Rubber buffers end the travel of three joints on a robot, two at each joint. An M8×25 screw keeps each buffer on its iron seat. Rubber creeps, so the screw would work loose if it clamped the buffer itself. This part prevents that.
- Buffer: floor 8 mm thick with an 11.5 mm hole, at the bottom of a well 19 mm across.
- Screw: head 13 mm across; thread in the seat 18 mm deep.
- The buffer must not lift off or fall out in any position of the arm.
- Clamping force of the screw: about 10 kN.
- Blows go from the buffer straight into the seat, not through this part.
- Damp workshop air.
- 9,000 a year.

A steel tube with a collar lets the screw tighten metal on metal. The tube passes through the rubber floor and stands on the iron. It is 8 mm long under the collar, just the floor's thickness, so the collar holds the rubber down without squeezing it.

The tube is 12 mm outside, so the 11.5 mm hole grips it, and 8.5 mm inside for the screw. At 10 kN its chamfered foot, 11.2 mm across, bears 10,000 / 42 = 240 MPa, which drawn bar takes without yielding. The collar is 18 mm across, to fit the 19 mm well, and 2 mm thick. The screw then has 15 mm in its thread.

At 9,000 a year this is a bar-lathe part in free-cutting steel: turned, drilled and parted in one run, then zinc plated.

The part in build123d (millimetres):

```python
"""Damper sleeve."""

import math
from collections import namedtuple
from build123d import *

Faced = namedtuple("Faced", "name way level")
Seat = namedtuple("Seat", "name way level spots d depth cored lead", defaults=(0, 1))
Grooved = namedtuple("Grooved", "name way level spots d depth island")
Reamed = namedtuple("Reamed", "name way level spots d depth through", defaults=(False,))
Tapped = namedtuple("Tapped", "name way level spots d depth through reach headings", defaults=(False, 0, ()))
Chamfered = namedtuple("Chamfered", "name way level spots d depth", defaults=(1.5,))
Pocket = namedtuple("Pocket", "name way level outline depth")


def polar(r, angle, centre=(0, 0)):
    return centre[0] + r * math.cos(math.radians(angle)), centre[1] + r * math.sin(math.radians(angle))


def bearing_of(a, b):
    return math.degrees(math.atan2(b[1] - a[1], b[0] - a[0]))


def tangents(outline):
    """For each circle, the direction from its centre to where the belt leaves it."""
    return [bearing_of(a, b) - math.degrees(math.acos((a[2] - b[2]) / math.dist(a[:2], b[:2]))) for a, b in zip(outline, outline[1:] + outline[:1])]


PITCH = {3: 0.5, 4: 0.7, 5: 0.8, 6: 1, 8: 1.25, 10: 1.5, 12: 1.75, 14: 1.5, 16: 2, 20: 1.5, 24: 3, 36: 2}
DRILL_POINT = 140
SEAL_LEAD = 30  # degrees, of the chamfer that leads an O-ring into its bore
DAMPER_FLOOR = 8
DAMPER_GRIP = 10


def tube(inside, outside, start, end, lead=0):
    edge = (-lead,) if lead else ()
    return [(inside / 2, start, *edge), (outside / 2, start, *edge), (outside / 2, end, *edge), (inside / 2, end, *edge)]


def collared(inside, outside, length, collar, thick):
    """A sleeve that hangs from its collar, which lies on z = 0."""
    return [(inside / 2, -length), (outside / 2, -length, -0.4), (outside / 2, 0), (collar / 2, 0), (collar / 2, thick), (inside / 2, thick)]


DAMPER_SLEEVE = collared(8.5, 12, DAMPER_FLOOR, 18, DAMPER_GRIP - DAMPER_FLOOR)  # the screw clamps this, not the rubber
WAYS = {"+X": Vector(1, 0, 0), "-X": Vector(-1, 0, 0), "+Y": Vector(0, 1, 0), "-Y": Vector(0, -1, 0), "+Z": Vector(0, 0, 1), "-Z": Vector(0, 0, -1)}


def point(way, level, spot=(0, 0)):
    xyz = list(spot[:2])
    xyz.insert("XYZ".index(way[-1]), level)
    return Vector(xyz)


def place(way, level, spot=(0, 0), turn=0):
    """A frame on a face, Z along way; its X lies turn degrees from the first of the two other axes toward the second."""
    return Plane(point(way, level, spot), x_dir=point(way, 0, polar(1, turn)), z_dir=WAYS[way]).location


def belt(outline, axis="Z", level=0):
    """The face inside an outline."""
    if len(outline) == 1:
        return Face(Wire.make_circle(outline[0][2], Plane(place("+" + axis, level, outline[0]))))
    leave, edges = tangents(outline), []
    for k, (a, b) in enumerate(zip(outline, outline[1:] + outline[:1])):
        sweep = (leave[k] - leave[k - 1]) % math.copysign(360, a[2])
        arc = [point(axis, level, polar(a[2], leave[k - 1] + f * sweep, a)) for f in (0, 0.5, 1)]
        edges += [Edge.make_three_point_arc(*arc), Edge.make_line(arc[2], point(axis, level, polar(b[2], leave[k], b)))]
    return Face(Wire(edges))


def corners(profile):
    """A closed profile (r, z, size) corner by corner: one point if sharp, two for a chamfer (size < 0), three on a radius."""
    out = []
    for a, b, c in zip(profile[-1:] + profile[:-1], profile, profile[1:] + profile[:1]):
        here = Vector(b[:2])
        back, on = (Vector(a[:2]) - here).normalized(), (Vector(c[:2]) - here).normalized()
        if len(b) == 2:
            out.append([here])
        elif b[2] < 0:
            out.append([here - back * b[2], here - on * b[2]])
        else:
            half = math.radians(back.get_angle(on)) / 2
            out.append([here + back * b[2] / math.tan(half), here + (back + on).normalized() * b[2] * (1 / math.sin(half) - 1), here + on * b[2] / math.tan(half)])
    return [[(p.X, p.Y) for p in corner] for corner in out]


def section(profile, where=Location()):
    """The face of a profile, to be revolved about the Z of where."""
    points = [[Vector(r, 0, z) for r, z in corner] for corner in corners(profile)]
    edges = []
    for corner, after in zip(points, points[1:] + points[:1]):
        if len(corner) > 1:
            edges.append(Edge.make_line(*corner) if len(corner) == 2 else Edge.make_three_point_arc(*corner))
        edges.append(Edge.make_line(corner[-1], after[0]))
    return Face(Wire(edges)).moved(where)


def spun(profile, axis="Z", spot=(0, 0)):
    return Solid.revolve(section(profile, place("+" + axis, 0, spot, -100)), 360, Axis(point(axis, 0, spot), WAYS["+" + axis]))


def core_size(cut):
    """The drill under a tapped or reamed hole, and how deep its full diameter goes."""
    if isinstance(cut, Tapped):
        return round((cut.d - PITCH[cut.d]) * 10 - 0.01 * (cut.d == 12)) / 10, max(cut.depth + 2 * PITCH[cut.d], cut.reach)
    return cut.d - 0.2, cut.depth + 0.505


def mouths(cut):
    """A frame at the mouth of each hole, Z toward the tool."""
    if isinstance(cut, Tapped) and cut.headings:
        return [place(cut.way, cut.level, spot, heading) * Rot(0, 90, 0) for spot, heading in zip(cut.spots, cut.headings)]
    return [place(cut.way, cut.level, spot) for spot in cut.spots]


def machine(cuts):
    """Takes seats and holes out of the part that is being built."""
    tools = []
    for cut in cuts:
        if isinstance(cut, Faced):
            continue
        if isinstance(cut, Pocket):
            tools.append(Solid.extrude(belt(cut.outline, cut.way[1], cut.level), WAYS[cut.way] * -cut.depth))
            continue
        r = cut.d / 2
        profile = [(0, 1), (r, 1), (r, -cut.depth), (0, -cut.depth)]
        if isinstance(cut, Seat) and cut.lead:
            profile[:2] = [(0, 0), (r + cut.lead, 0), (r, -cut.lead)]
        if isinstance(cut, Grooved):
            profile = tube(cut.island, cut.d, -cut.depth, 1)
        if isinstance(cut, Chamfered):
            profile[:2] = [(0, 0), (r + cut.depth * math.tan(math.radians(SEAL_LEAD)), 0)]
        if isinstance(cut, (Tapped, Reamed)) and not cut.through:
            core, deep = core_size(cut)
            profile[-1:] = [(core / 2, -cut.depth), (core / 2, -deep), (0, -deep - (core <= 25) * core / 2 / math.tan(math.radians(DRILL_POINT / 2)))]
        tool = spun(profile)
        tools += [tool.moved(mouth) for mouth in mouths(cut)]
    add(tools, mode=Mode.SUBTRACT)


profile = DAMPER_SLEEVE
cuts = ()

with BuildPart() as piece:
    revolve(section(profile), Axis.Z)
    if cuts:
        machine(cuts)

result = piece.part
```
